The owner of a pond aerator sets its air with this knob, from full to shut in a quarter turn. The setting must stay put, and the knob must not come out.

It sits in the top of an upright pipe, whose top face is height 0:
- The bore is 10.1 at the mouth, narrows by 0.6° a side, and is 22 deep.
- On one side a slot 3.3 high goes through the wall, centred at -7.4 and long enough for a quarter turn.
- A wall on the pipe's top, centred over the slot, fills a 90° sector, from radius 5.1 to 7.4, up to height 7.4. Its inner face widens upward by 0.6°, in line with the bore's taper.
- A collar with a 16.4 hole surrounds the head up to height 1.

An O-ring 7 x 1.5 is available. Full air is 500 l/h under 0.03 bar of suction, and water must not get in with it. Yearly need: 12,000.

I make the knob a hollow tapered plug with the air port in its head, about 1 mm above the collar at its lowest, so that water on the collar stays out. The port is about 3.3 x 4 mm: 0.14 l/s / 13 mm² = 11 m/s, which costs about 0.1 kPa of the 3 kPa available.

Half of the head is cut back to a seat that turns behind the pipe's 90° wall. That wall covers the port when shut, and its two flanks are the stops, a quarter turn apart. A heel near the top of the plug, opposite the port, bears in the pipe's mouth and presses the seat onto the wall. Both are up to 0.04 mm oversize, to take up the play.

The O-ring, in a groove near the foot, gives the friction that holds the setting. A barb 2 mm wide runs in the pipe's slot and keeps the knob in. PP, injection moulded, bends enough for that barb to snap past. The 15 mm head has 12 flutes and a pointer.

CAD program (CadQuery, mm):

```python
"""Air knob, on the pipe's axis. The pipe's top face (height 0) is at z = 344 here, and the shutter is the 90-degree wall on it."""

import math
import cadquery as cq

DRAFT = 0.6                     # ribs and bores
PLAY = 0.2                      # between moulded pieces
BARB = 0.6                      # depth of the catches
KNOB_D = 15
KNOB_Z = 344.2
KNOB_H = 9.5
KNOB_FLUTES = 12
COCK_D, COCK_L, COCK_BORE, PORT_D = 9.9, 22, 5.2, 4
PORT_Z, COCK_RING_Z = 348, 326                          # the air goes in above the collar
KEEP_Z, KEEP_W, KEEP_H = 336.6, 2, 2.8                  # barb that keeps the knob in
SHUTTER_Z = 351.4                                       # top of the shutter, which covers the port and stops the knob
COCK_PLAY, SHUTTER_PLAY = 0.1, 0.15                     # of the pipe's bore and of its shutter, round the plug's taper
COCK_PINCH, HEEL_Z, HEEL_H = 0.04, 340, 3               # the knob's seat and heel fill that play, and are drawn that far into shutter and bore


def tan(degrees):
    return math.tan(math.radians(degrees))


def profile(points):
    """A closed outline of straight lines."""
    return cq.Workplane("XZ").polyline(points).close()


def block(x0, x1, y0, y1, z0, z1):
    """An upright block between these limits."""
    return cq.Workplane("XY", origin=(x0, y0, z0)).box(x1 - x0, y1 - y0, z1 - z0, centered=False)


def cone(d0, z0, d1, z1):
    """A drafted pin or bore along z."""
    return profile([(0, z0), (d0 / 2, z0), (d1 / 2, z1), (0, z1)]).revolve(360, (0, 0, 0), (0, 1, 0))


def cock_r(z):
    """The air cock's plug, which tapers downward."""
    return COCK_D / 2 - (KNOB_Z - z) * tan(DRAFT)


def knob_bore():
    return cone(COCK_BORE + 0.3, KNOB_Z - COCK_L, COCK_BORE - 0.3, KNOB_Z + KNOB_H - 2)


foot = KNOB_Z - COCK_L
groove = [(cock_r(COCK_RING_Z) - d, COCK_RING_Z + up) for d, up in ((0, -1), (1.1, -1), (1.1, 1), (0, 1))]
knob = profile([
    (0, foot), (cock_r(foot) - 0.5, foot), (cock_r(foot), foot + 0.8), *groove,
    (cock_r(KNOB_Z), KNOB_Z), (KNOB_D / 2, KNOB_Z), (KNOB_D / 2, KNOB_Z + 1.5),
    (KNOB_D / 2 - 0.15, KNOB_Z + KNOB_H - 0.6), (KNOB_D / 2 - 0.7, KNOB_Z + KNOB_H), (0, KNOB_Z + KNOB_H),
]).revolve(360, (0, 0, 0), (0, 1, 0))

# finger flutes and pointer
flute = cq.Solid.makeCone(2, 2.2, KNOB_H)
flutes = (
    cq.Workplane("XY", origin=(0, 0, KNOB_Z + 1.5))
    .polarArray(KNOB_D / 2 + 1.6, 180 / KNOB_FLUTES, 360, KNOB_FLUTES)
    .eachpoint(lambda loc: flute.moved(loc), True)
)
knob = knob.cut(flutes)
knob = knob.union(block(1.2 - KNOB_D / 2, 2, -1, 1, KNOB_Z + KNOB_H - 1, KNOB_Z + KNOB_H + 1.6))

# the rear half of the head is cut back to a seat, which turns behind the pipe's shutter; it is fuller at the top, where the shutter gives
top = SHUTTER_Z + PLAY
seat = cone(2 * (cock_r(KNOB_Z) + SHUTTER_PLAY - COCK_PINCH / 2), KNOB_Z, 2 * (cock_r(top) + SHUTTER_PLAY + COCK_PINCH), top)
knob = knob.cut(block(0, KNOB_D, -KNOB_D, KNOB_D, KNOB_Z, top).cut(seat))

# a heel opposite the port bears in the pipe's mouth, and presses the shut port on the shutter
heel, high = COCK_PLAY + COCK_PINCH, HEEL_Z + HEEL_H
band = [(COCK_D / 3, HEEL_Z), (cock_r(HEEL_Z) - 0.1, HEEL_Z), (cock_r(HEEL_Z + 1) + heel, HEEL_Z + 1), (cock_r(high) + heel, high), (COCK_D / 3, high)]
knob = knob.union(
    profile(band)
    .revolve(360, (0, 0, 0), (0, 1, 0))
    .intersect(block(-COCK_D, -COCK_D / 8, -COCK_D, -COCK_D / 8, HEEL_Z, high))
)

# the barb that runs in the pipe's slot, the bore and its port
r, low, high = cock_r(KEEP_Z), KEEP_Z - KEEP_H / 2, KEEP_Z + KEEP_H / 2
barb = profile([(r - 0.5, low), (r + BARB, high - 0.7), (r + BARB, high), (r - 0.5, high)]).extrude(KEEP_W / 2, both=True)
knob = knob.union(barb).cut(knob_bore())

y0, y1 = 0.9, COCK_D / 2 - 0.8
grow = 2 * KNOB_D * tan(1)
port = (
    cq.Workplane("YZ", origin=(0, (y0 + y1) / 2, PORT_Z))
    .rect(y1 - y0, PORT_D)
    .workplane(offset=KNOB_D)
    .rect(y1 - y0 + grow, PORT_D + grow)
    .loft(ruled=True)
)
knob = knob.cut(port)

result = knob
```
